Cables rise through the swivel axis of a robot, and this part keeps them apart from the gears and grease that turn around them. It stands still in a 60 mm bore through the base's iron deck, 16 mm thick there, and goes in from below. Heights count from the deck's underside. A gear with a 63 mm bore turns around it from 50 to 148 mm, and a rotary seal for a 60 mm shaft runs on it from 149 to 157 mm, through ±160°. Under the deck the metal is clear out to a radius of 53 mm. Connector modules of 15 × 34 mm must pass through, and a plastic bush is pressed into each mouth. The need is 300 a year.

The seal and the deck both ask for 60 mm outside, and the gear leaves only 1.5 mm around that, so the tube is plain and straight. It is turned from hollow C45 bar. A 52 mm bore leaves a 4 mm wall and passes the modules, whose diagonal is 37 mm, even with a bush in the mouth.

The tube reaches 162 mm above the deck's underside, 5 mm past the seal. Where the lip runs the surface should be induction-hardened and ground, since a soft one would wear a groove. The top has a slim taper, 1 mm by 3 mm, that opens the lip as the tube is pushed up.

A flange 84 mm across and 6 mm thick bears against the deck with four M5 screws on a 73 mm circle. An O-ring groove 9 mm up, inside the deck's bore, stops grease from creeping down.

The part in CadQuery (millimetres):

```python
"""Cable tube."""

import cadquery as cq

CLEAR = {3: 3.4, 4: 4.5, 5: 5.5, 6: 6.6, 8: 9, 10: 11, 12: 13.5, 14: 15.5}  # ISO 273 clearance holes
FIT = 0.02  # a pilot's play in its H7 seat; it comes off the spigot

DECK_UNDER = 100
TUBE_D, TUBE_BORE, TUBE_FLANGE, TUBE_TOP = 60, 52, (84, 6), 262
TUBE_RING_Z, TUBE_CORD = 9, 2


def cable_tube_profile():
    r, top, (flange, t) = (TUBE_D - FIT) / 2, TUBE_TOP - DECK_UNDER, TUBE_FLANGE
    deep, wide = 0.8 * TUBE_CORD, 1.4 * TUBE_CORD
    return [(flange / 2 - 0.5, -t), (flange / 2, 0.5 - t), (flange / 2, 0), (r, 0), (r, TUBE_RING_Z - wide / 2), (r - deep, TUBE_RING_Z - wide / 2),
            (r - deep, TUBE_RING_Z + wide / 2), (r, TUBE_RING_Z + wide / 2), (r, top - 3), (r - 1, top),
            (TUBE_BORE / 2 + 1.5, top), (TUBE_BORE / 2, top - 1.5), (TUBE_BORE / 2, 1.5 - t), (TUBE_BORE / 2 + 1.5, -t)]


tube = (
    cq.Workplane("XZ")
    .polyline(cable_tube_profile())
    .close()
    .revolve(360, (0, 0, 0), (0, 1, 0))
    .faces("<Z")
    .workplane(origin=(0, 0, -TUBE_FLANGE[1]))
    .polarArray(73 / 2, 0, 360, 4)
    .hole(CLEAR[5])
)

result = tube
```
